Twelve a year are needed of the central frame of a sewer robot's carriage, with sewage outside and gas at up to 0.5 bar inside. From the middle of the front axle (x across, y rearward, z up), keyed axles needing 28 mm cross at y 0 and 300, gears reach x ±44, bearing blocks seat at x ±57 (M5 at y -30, 30, 110, 190, 270, 330; 6 mm dowels at y 48, 252), and 10 mm idler pins enter the left side at y 69, 150, 231, z 14.5. The hood seats at z 32 (M5 at x ±92.5, every 96 from y -40), as do a drive block (M5 at x 52, y 29.8, 55.3, 80.8; dowels at y 41.8, 68.8), a board (M3 at x ±52, y 313, 393, 423) and a power store (M3 at x 56, y 133, 247); the floor seats at z -23 (M4 at x ±52.5, every 59 from y -30), and a tail eye, M10, pulls 1,500 N.

Everything in the carriage takes its position from this piece, so it is one block of 6061, milled and anodised. A welded frame would need the same machining after it had warped.

The bay goes right through from top to bottom, so gears can be put in from either side, and the drive from above. Its corners have a radius of 8.5 mm, which a 16 mm cutter can make over the full 55 mm. At 90 mm wide it clears the gears by 1 mm a side.

The side walls are 12 mm thick. The M5 threads for the bearing blocks, 8.8 mm deep, stay blind in them, core holes included, and gas cannot leak along a screw. The three idler holes do go through the left wall, so their pins, 0.04 mm oversize, must be pressed in with sealing compound. The tail wall is 24 mm, so the M10 thread, 19 mm deep, stays blind too.

Wings 10 mm thick carry the hood. Its screws pierce them, but outside the groove for the 2 mm O-ring. The axle holes are 29 mm, to pass the keys.

CAD program (FreeCAD, mm):

```python
"""Case."""

import math
import FreeCAD as App
import Part
from FreeCAD import Vector

METRIC = {2: (0.4, 3.8, 1.5, 2.2, 4.4), 3: (0.5, 5.5, 2.5, 3.4, 6), 4: (0.7, 7, 3, 4.5, 8), 5: (0.8, 8.5, 4, 5.5, 9.5), 6: (1, 10, 5, 6.6, 11), 8: (1.25, 13, 6, 9, 15), 10: (1.5, 16, 8, 11, 18)}
LEAD = 0.4  # lead-in of seats and spigots
DOWEL = 6
DOWEL_LENGTH = 16
DOWEL_TIGHT = DOWEL - 0.02
GROOVES = {1.5: (2.1, 1.15), 2: (2.7, 1.55)}  # ISO 3601, by cord: width, depth
WHEELBASE = 300
FRONT, REAR = -49, 450
CASE_X, CASE_BOTTOM = 57, -23
BAY_X, BAY_Y, BAY_CORNER = 45, (-38, 426), 8.5
DECK_X, DECK_UNDER, DECK = 99, 22, 32
BLOCK_SCREWS = (-30, 30, 110, 190, 270, 330)
BLOCK_DOWELS = (48, 252)
PLATE_SCREWS = [(x, -30 + 59 * k) for x in (-52.5, 52.5) for k in range(9)]  # each 24 or more from an axle, so that its thread stays blind
HOOD_ROOM_X = 83
HOOD_ROOM_Y = (-32, 434)
HOOD_SCREWS = [(x, -40 + 96 * k) for x in (-92.5, 92.5) for k in range(6)]
BOARD_Y = 353
BOARD_SCREWS = [(x, y) for x in (-52, 52) for y in (-40, 40, 70)]
STORE_AT = (66, 190)
STORE_SCREWS = [(-10, -57), (-10, 57)]
MODULE = 1.5
AXLE_TEETH, IDLER_TEETH, CROSS_TEETH = 40, 54, 20
IDLER_STEP = MODULE * IDLER_TEETH
IDLER_Z = math.sqrt((MODULE * (AXLE_TEETH + IDLER_TEETH) / 2) ** 2 - (WHEELBASE / 2 - IDLER_STEP) ** 2)
IDLERS = [WHEELBASE / 2 + k * IDLER_STEP for k in (-1, 0, 1)]
CROSS_RISE = 18  # degrees above the front axle
CROSS_Y = MODULE * (AXLE_TEETH + CROSS_TEETH) / 2 * math.cos(math.radians(CROSS_RISE))
IDLER_SEAT = 10
DRIVE_SCREWS, DRIVE_DOWELS = [(52, y) for y in (-13, 12.5, 38)], [(52, y) for y in (-1, 26)]
X, Y, Z = Vector(1, 0, 0), Vector(0, 1, 0), Vector(0, 0, 1)


def seats(points, normal):
    """Places whose z points out of the work."""
    return [App.Placement(Vector(*p), App.Rotation(Z, normal)) for p in points]


def on_top(points, z):
    return seats([(x, y, z) for x, y in points], Z)


def beneath(points, z):
    return seats([(x, y, z) for x, y in points], Vector(0, 0, -1))


def slab(xs, ys, zs, radius=0):
    height = zs[1] - zs[0]
    box = Part.makeBox(xs[1] - xs[0], ys[1] - ys[0], height, Vector(xs[0], ys[0], zs[0]))
    if radius:
        box = box.makeFillet(radius, [e for e in box.Edges if e.BoundBox.ZLength > height / 2])
    return box


def either(half):
    return -half, half


def holes(places, *points):
    """Holes of this (radius, depth) profile, which ends on the axis."""
    outline = [Vector(r, 0, -depth) for r, depth in ((0, 0), *points, (0, 0))]
    tool = Part.Face(Part.makePolygon(outline)).revolve(Vector(0, 0, 0), Z, 360)
    return [tool.transformed(place.toMatrix()) for place in places]


def drill_point(d, depth):
    return (d / 2, depth), (0, depth + d / 2 * math.tan(math.radians(20)))


def drill(places, d, depth):
    return holes(places, (d / 2, 0), (d / 2, depth), (0, depth))


def bore(places, d, depth):
    return holes(places, (d / 2 + LEAD, 0), (d / 2, LEAD), (d / 2, depth), (0, depth))


def dowel_holes(places, d=DOWEL_TIGHT, depth=DOWEL_LENGTH / 2 + 0.5):
    core = round(d - 0.2, 1)
    return holes(places, (d / 2 + LEAD, 0), (d / 2, LEAD), (d / 2, depth), (core / 2, depth), *drill_point(core, depth + 0.7))


def tap(places, size, depth):
    """Blind threads, with the core hole 1.6 pitches deeper."""
    core = round(size - METRIC[size][0] + 0.01, 1)
    return holes(places, (size / 2, 0), (size / 2, depth), (core / 2, depth), *drill_point(core, depth + 1.6 * METRIC[size][0]))


def deck_track(zs, g=0):
    return slab(either(HOOD_ROOM_X + 3 + g), (HOOD_ROOM_Y[0] - 11 - g, HOOD_ROOM_Y[1] + 8 + g), zs, 14 + g)


def seal_groove(track, cord, z):
    wide, deep = GROOVES[cord]
    zs = (z - deep, z)
    return track(zs, wide / 2).cut(track(zs, -wide / 2))


case = slab(either(CASE_X), (FRONT, REAR), (CASE_BOTTOM, DECK))
case = case.fuse(slab(either(DECK_X), (FRONT, REAR), (DECK_UNDER, DECK), 3)).removeSplitter()
case = case.cut(slab(either(BAY_X), BAY_Y, (CASE_BOTTOM, DECK), BAY_CORNER))
case = case.cut(seal_groove(deck_track, 2, DECK))

tools = drill(on_top(HOOD_SCREWS, DECK), 5, DECK - DECK_UNDER)
tools += tap(beneath(PLATE_SCREWS, CASE_BOTTOM), 4, 11)
tools += tap(on_top([(x, CROSS_Y + y) for x, y in DRIVE_SCREWS], DECK), 5, 13.5)
tools += dowel_holes(on_top([(x, CROSS_Y + y) for x, y in DRIVE_DOWELS], DECK))
tools += tap(on_top([(x, BOARD_Y + y) for x, y in BOARD_SCREWS], DECK), 3, 7)
tools += tap(on_top([(STORE_AT[0] + x, STORE_AT[1] + y) for x, y in STORE_SCREWS], DECK), 3, 6.5)
for side in (-1, 1):
    def wall(ys):
        return seats([(side * CASE_X, y, 0) for y in ys], Vector(side, 0, 0))

    tools += drill(wall((0, WHEELBASE)), 29, CASE_X - BAY_X)  # passes the axle with its keys
    tools += tap(wall(BLOCK_SCREWS), 5, 8.8)
    tools += dowel_holes(wall(BLOCK_DOWELS))
tools += bore(seats([(-CASE_X, y, IDLER_Z) for y in IDLERS], X * -1), IDLER_SEAT, CASE_X - BAY_X)
tools += tap(seats([(0, REAR, 0)], Y), 10, 19)  # DIN 580 M10

result = case.cut(tools)
Part.show(result)
```
